Exposed end of a plug-in server supply, 50.5 x 40 mm. Datum: outer face x = 0 (inward negative), latch side y = 0, underside z = 0.

- Body: inner faces y 0.76, z 0.76 and, on top, z 39.24; far wall starts at x −10.4.
- M3 x 3 screws enter at x −5.5: latch side z 22; floor y 13, 45.4; top y 10, 40.5.
- C14 inlet at y 33.3, z 16: cut-out 20 x 27.5, flange 24 x 31, snaps for 0.8 mm; 60 N push, 50 N pull.
- Cord bail, 1.4 mm wire, pivots at x 3, z 16; legs 26.9 mm over their outsides, ends 32 mm overall; 50 N pull.
- Handle: M3 screws at y 16, z 5 and 35; 100 N pull.
- Lamp clip: 4.3 mm hole, y 35.7, z 35.5.
- Latch needs y below 6.2, z above 31.
- Pass 3 l/s; no 6 mm rod.
- 20,000 yearly.

The handle's 100 N and the plug's push both try to dish a thin plate, so the panel is flanged on all four sides. It is stamped from 0.76 mm DC01 steel, which suits the inlet's snaps, and nickel-plated.

Three flanges lie inside the body and carry drawn collars for the five screws, 3.3 turns each. The fourth wraps the far corner and backs the bail's ear there. The latch-side flange stops at z 30.5, below the latch's notch.

The bail needs two pivots in front of the panel. They are ears, 7 mm wide, folded out of the metal beside the inlet's cut-out, with 1.8 mm holes.

What face is left goes to air: hexagons 3.8 mm across flats at 4.7 mm pitch. They leave webs of 0.9 mm and measure 4.4 mm across corners, so a 6 mm rod stays out. Top and bottom openings run on through the bends.

CAD program (FreeCAD, mm):

```python
"""Front panel."""

import FreeCAD as App
import Part
from FreeCAD import Vector
from math import copysign, cos, radians, sin, tan

W = 50.5
H = 40
T, R = 0.76, 0.6  # 22 gauge sheet, inside bend radius
M = T / 2  # middle of the sheet
UNDER = H - T  # underside of the covers
RELIEF, RELIEF_IN = 1, 1.8  # bend reliefs: width, and depth from the flange's outer face
RELIEF_Z = UNDER - RELIEF_IN
SEAM = 0.2
SKIRT_END = -10.4
TAB_L = 9  # screw tabs
THREAD = 3
CLEAR = 3.4
COLLAR = 0.9
PANEL_SCREW_X = -5.5

UP = Vector(0, 0, 1)
DOWN = Vector(0, 0, -1)
NEAR = Vector(0, -1, 0)
FAR = Vector(0, 1, 0)
FAN_COVER_ON_PANEL = [(Vector(PANEL_SCREW_X, W / 2 + s * 15.25, H), UP) for s in (-1, 1)]
FOOT_Y, FOOT_SCREWS = 9, (13, 45.4)
BASE_ON_PANEL = [(Vector(PANEL_SCREW_X, 0, 22), NEAR), *[(Vector(PANEL_SCREW_X, y, 0), DOWN) for y in FOOT_SCREWS]]
INLET_Y = 33.3
INLET_Z = 16
INLET_CUT = (20, 27.5)
LAMP_Y, LAMP_Z, LAMP_HOLE = 35.7, 35.5, 4.3
HANDLE_Y = 16
HANDLE_PITCH = 30
HANDLE_Z = (H / 2 - HANDLE_PITCH / 2, H / 2 + HANDLE_PITCH / 2)
NOTCH_Y, NOTCH_Z = 6.2, 31  # the latch passes here
EAR_ROOT, EAR_W, EAR_HOLE, PIVOT_X = 15, 7, 1.8, 3
HEX_AF, HEX_PITCH, HEX_FIRST = 3.8, 4.7, (4.5, 3.45)
HEX_WHOLE = {0: range(6), 1: range(6), 2: range(2, 6), 3: (4, 5), 4: (7,), 5: (6,), 6: (7,), 9: (6,), 10: (7,)}  # column: rows
HEX_LEFT, HEX_RIGHT = {2: (1, 6, 7), 3: (1,), 4: (0, 1, 5, 6)}, {1: (6,)}  # half cells


def about(middle, width):
    return middle - width / 2, middle + width / 2


def block(x, y, z):
    """A box between three pairs of limits."""
    size = [abs(b - a) for a, b in (x, y, z)]
    return Part.makeBox(*size, Vector(min(x), min(y), min(z)))


def bent(plane, middle_line, span, t=T, r=R):
    """Bent sheet: its middle line in a plane, over a span of the third axis."""
    (x, start), (_, y), (end, _) = middle_line  # one leg along the plane's y, then one along its x
    sx, sy = copysign(1, end - x), copysign(1, start - y)
    x_out, x_in, x_bend = x - sx * t / 2, x + sx * t / 2, x + sx * (r + t / 2)
    y_out, y_in, y_bend = y - sy * t / 2, y + sy * t / 2, y + sy * (r + t / 2)

    def at(a, b):
        return Vector(a, span[0], b) if plane == "XZ" else Vector(a, b, span[0])

    def line(a, b):
        return Part.LineSegment(at(*a), at(*b)).toShape()

    def arc(a, b, radius):
        d = radius * cos(radians(45))
        return Part.Arc(at(*a), at(x_bend - sx * d, y_bend - sy * d), at(*b)).toShape()

    outline = Part.Wire([
        line((x_out, start), (x_out, y_bend)),
        arc((x_out, y_bend), (x_bend, y_out), r + t),
        line((x_bend, y_out), (end, y_out)),
        line((end, y_out), (end, y_in)),
        line((end, y_in), (x_bend, y_in)),
        arc((x_bend, y_in), (x_in, y_bend), r),
        line((x_in, y_bend), (x_in, start)),
        line((x_in, start), (x_out, start)),
    ])
    return Part.Face(outline).extrude((FAR if plane == "XZ" else UP) * (span[1] - span[0]))


def collars(sheet, seats):
    """Drawn and tapped collars in the sheet that lies under these screw heads."""
    for head, out in seats:
        sheet = sheet.fuse(Part.makeCylinder((THREAD + T) / 2, T + COLLAR, head - out * T, out * -1))
    for head, out in seats:
        sheet = sheet.cut(Part.makeCylinder(THREAD / 2, T + COLLAR, head - out * T, out * -1))
    return sheet


def cells(table):
    return [(HEX_FIRST[0] + c * HEX_PITCH * cos(radians(30)), HEX_FIRST[1] + (r + c % 2 / 2) * HEX_PITCH) for c, rows in table.items() for r in rows]


def round_hole(y, z, diameter):
    return Part.makeCylinder(diameter / 2, T, Vector(-T, y, z), Vector(1, 0, 0))


def polygon_hole(corners):
    points = [Vector(-T, y, z) for y, z in corners]
    return Part.Face(Part.makePolygon(points + points[:1])).extrude(Vector(T, 0, 0))


side, edge = HEX_AF * tan(radians(30)), T + RELIEF_IN
whole_cell = [(side * cos(radians(a)), side * sin(radians(a))) for a in range(0, 360, 60)]
half_cell = [(0, -HEX_AF / 2), (side / 2, -HEX_AF / 2), (side, 0), (side / 2, HEX_AF / 2), (0, HEX_AF / 2)]
plate = (-T, 0)

panel = block(plate, (edge, W - RELIEF_IN), (T + 0.1, RELIEF_Z))
panel = panel.fuse(bent("XZ", [(-M, H / 2), (-M, UNDER - M), (-TAB_L, UNDER - M)], (NOTCH_Y, W - RELIEF_IN)))
panel = panel.cut(block(plate, (0, NOTCH_Y), (NOTCH_Z, H)))
panel = panel.fuse(bent("XY", [(-M, TAB_L), (-M, T + M), (-TAB_L, T + M)], (edge, NOTCH_Z - 0.5)))  # the latch swings in over it
panel = panel.fuse(bent("XY", [(-M, W - TAB_L), (-M, W - M), (-TAB_L, W - M)], (edge, RELIEF_Z)))  # backs the far ear
panel = panel.fuse(block((SKIRT_END + SEAM, -RELIEF_IN), (W - T, W), (T + 0.1, UNDER - 0.1)))
panel = panel.cut(block(plate, (FOOT_Y - RELIEF, W), (0, edge)))
panel = panel.fuse(bent("XZ", [(-M, TAB_L), (-M, T + M), (-TAB_L, T + M)], (FOOT_Y, W - RELIEF_IN)))  # bears the plug's push and pull
panel = panel.removeSplitter()

inlet = block(plate, about(INLET_Y, INLET_CUT[0]), about(INLET_Z, INLET_CUT[1]))
inlet = inlet.makeFillet(1, [e for e in inlet.Edges if e.BoundBox.XLength > T / 2])
ear_slot = block(plate, about(INLET_Y, 2 * EAR_ROOT), about(INLET_Z, EAR_W + 2 * RELIEF))  # the ears are folded out of this
lamp = round_hole(LAMP_Y, LAMP_Z, LAMP_HOLE)
handle = [round_hole(HANDLE_Y, z, CLEAR) for z in HANDLE_Z]
bend_margin = block(plate, (0, 3 * T + R + 0.05), (0, H))
whole_cells = [
    polygon_hole([(y + a, z + b) for a, b in whole_cell]).cut(bend_margin)  # the first column's tips keep off the bend
    for y, z in cells(HEX_WHOLE)
]
half_cells = []
for table, way in ((HEX_LEFT, -1), (HEX_RIGHT, 1)):
    for y, z in cells(table):
        half_cells.append(polygon_hole([(y + way * a, z + b) for a, b in half_cell]))
for opening in [inlet, ear_slot, lamp, *handle, *whole_cells, *half_cells]:
    panel = panel.cut(opening)

for y, z in [*cells(HEX_WHOLE), (LAMP_Y, LAMP_Z)]:  # top and bottom openings run on through their bends
    if z >= LAMP_Z:
        panel = panel.cut(block((-3, 0), about(y, side), (z, H)))
for y, z in cells(HEX_LEFT):
    if abs(z - H / 2) > HANDLE_PITCH / 2:
        panel = panel.cut(block((-3, 0), (y - side / 2, y), (z, H if z > H / 2 else 0)))
panel = panel.cut(block((-3, 0), about(INLET_Y, INLET_CUT[0] - 4), (0, INLET_Z)))

for s in (-1, 1):
    y = INLET_Y + s * (EAR_ROOT - R - M)
    ear = bent("XY", [(-M, INLET_Y + s * (EAR_ROOT + 0.5)), (-M, y), (PIVOT_X + 2.1, y)], about(INLET_Z, EAR_W))
    tip = [e for e in ear.Edges if e.BoundBox.XMin > PIVOT_X + 2 and e.BoundBox.YLength > T / 2]
    panel = panel.fuse(ear.makeChamfer(2.2, tip))
panel = panel.cut(Part.makeCylinder(EAR_HOLE / 2, 2 * EAR_ROOT, Vector(PIVOT_X, INLET_Y - EAR_ROOT, INLET_Z), FAR))
panel = collars(panel, FAN_COVER_ON_PANEL + BASE_ON_PANEL)

result = panel.removeSplitter()
Part.show(result)
```
